Please design the spring contact at the foot of a 12 kV drop-out fuse. It carries 100 A from the swinging fuse holder into a cast hinge and should lose under 1 W.

Datum: two M4 screws, 10 mm apart across the hinge, on its flat top. The holder's contact tip is bare cast brass with a 2.5 mm radius, 14 mm wide. When closed, its centre is 44.3 mm outward of the screws and 35.4 mm above the flat. It swings in from outside, moving toward the post and slightly down. The hinge's cheeks are 31 mm apart, and a raised boss begins 27 mm behind the screws.

Press on the tip with about 60 N. A stainless leaf on the post side, under the same screws, supplies about 20 N of this. At the fault peak a single contact point would be pushed off with about 76 N, by estimate; this force goes with the square of its current.

It works outdoors, unsealed. Quantity: 20,000 a year.

One contact point would lift in a fault, as 76 N exceeds the 60 N of pressure. A 2 mm slit therefore makes two fingers. Each carries half the current and is pushed off with 76/4 = 19 N against 30 N.

The leaf is stamped from mill-hardened beryllium copper, which conducts half as well as copper and yields at 720 MPa. Its section is 20 × 1.5 mm. Over the 59 mm from screws to tip it loses 100² × 0.0345 × 10⁻³ × 59/30 = 0.7 W. Its 40 N share bends it at the washers' edge with 6 × 40 × 52/(20 × 1.5²) = 280 MPa.

The touch adds its own loss. Bare brass on a bare copper alloy at 30 N has roughly 0.17 mΩ per finger, so the pair loses 100² × 0.17 × 10⁻³/2 = 0.9 W. As drawn, the contact therefore loses about 1.6 W and misses its limit of 1 W. Before it is made, the leaf's touching face and the holder's tip must both be silver-plated, at least 10 µm thick. By the same kind of estimate the touch then loses 0.1 to 0.2 W, and the whole about 0.8 W. To prove it, the drop from tip to hinge must measure under 10 mV at 100 A.

From a flat foot it rises at 50°, and the tip bears 48 mm up the slope. The last 10 mm lean 15° away from the arriving tip, which then wipes down the leaf. Two stiffening ears bend toward the holder, leaving the other face flat for the stainless leaf. This is the loaded shape; loose, the leaf stands 4° nearer the holder.

CAD program (build123d, mm):

```python
"""Lower leaf. The origin lies on the hinge's flat top, 11 mm outward of the screws and midway between them; x points outward, z up."""

from math import cos, radians, sin
from build123d import *

LEAF_R, SPLIT_W = 3, 2
LEAF_HOLE = 4.5
LEAF_SCREW_PITCH = 10
EAR_L, EAR_H, EAR_CORNER, EAR_REACH = 16, 6, 2.5, 4.5
LOWER_W = 20
LOWER_T = 1.5
UPPER_LEAF_L = 65
LOWER_SLOPE, LOWER_LEAF_L, LOWER_LIP, LOWER_LIP_ANGLE, LOWER_EAR, LOWER_R = 50, 54, 10, 15, 30, 7
LOWER_FOOT = 26
LOWER_SCREW = 11
LOWER_SPLIT = 24


def at(point):
    return Pos(point[0], 0, point[1])


def along(point, length, angle):
    return point[0] + length * cos(radians(angle)), point[1] + length * sin(radians(angle))


FLIP = Rot(180, 0, 0)
PAIR = [Pos(0, y, 0) for y in (-LEAF_SCREW_PITCH / 2, LEAF_SCREW_PITCH / 2)]


def strip(middle, thickness, radius):
    """The edge view of bent sheet, from its middle line and inside radius."""
    with BuildSketch() as section:
        with BuildLine():
            FilletPolyline(*middle, radius=radius + thickness / 2)
        trace(line_width=thickness)
    return section.sketch


def ears(width, thickness):
    """Two stiffening ears, bent up from the edges of a leaf whose middle plane is z = 0."""
    y, top = width / 2 + EAR_REACH, EAR_H + thickness / 2
    with BuildPart() as part:
        with BuildSketch(Plane.YZ):
            add(strip([(-y, top), (-y, 0), (y, 0), (y, top)], thickness, LEAF_R))
        extrude(amount=EAR_L / 2, both=True)
        fillet(part.edges().filter_by(Axis.Y).group_by(Axis.Z)[-1], EAR_CORNER)
    return part.part


def slit():
    """Parts a leaf's tip in two fingers: sharing a fault current halves the force that lifts them"""
    with BuildPart() as part:
        with BuildSketch():
            SlotOverall(UPPER_LEAF_L, SPLIT_W, align=(Align.MIN, Align.CENTER))
        extrude(amount=2 * EAR_H, both=True)
    return part.part


knee = (0, LOWER_T / 2)
lip, slope = along(knee, LOWER_LEAF_L, LOWER_SLOPE), at(knee) * Rot(0, -LOWER_SLOPE, 0)
with BuildPart() as part:
    with BuildSketch(Plane.XZ):
        add(strip([(-LOWER_FOOT, knee[1]), knee, lip, along(lip, LOWER_LIP, LOWER_SLOPE + LOWER_LIP_ANGLE)], LOWER_T, LOWER_R))
    extrude(amount=LOWER_W / 2, both=True)
    add(slope * Pos(LOWER_EAR, 0, 0) * FLIP * ears(LOWER_W, LOWER_T))
    add(slope * Pos(LOWER_SPLIT, 0, 0) * slit(), mode=Mode.SUBTRACT)
    with Locations((-LOWER_SCREW, 0)), Locations(*PAIR):
        Hole(LEAF_HOLE / 2)

result = part.part
```
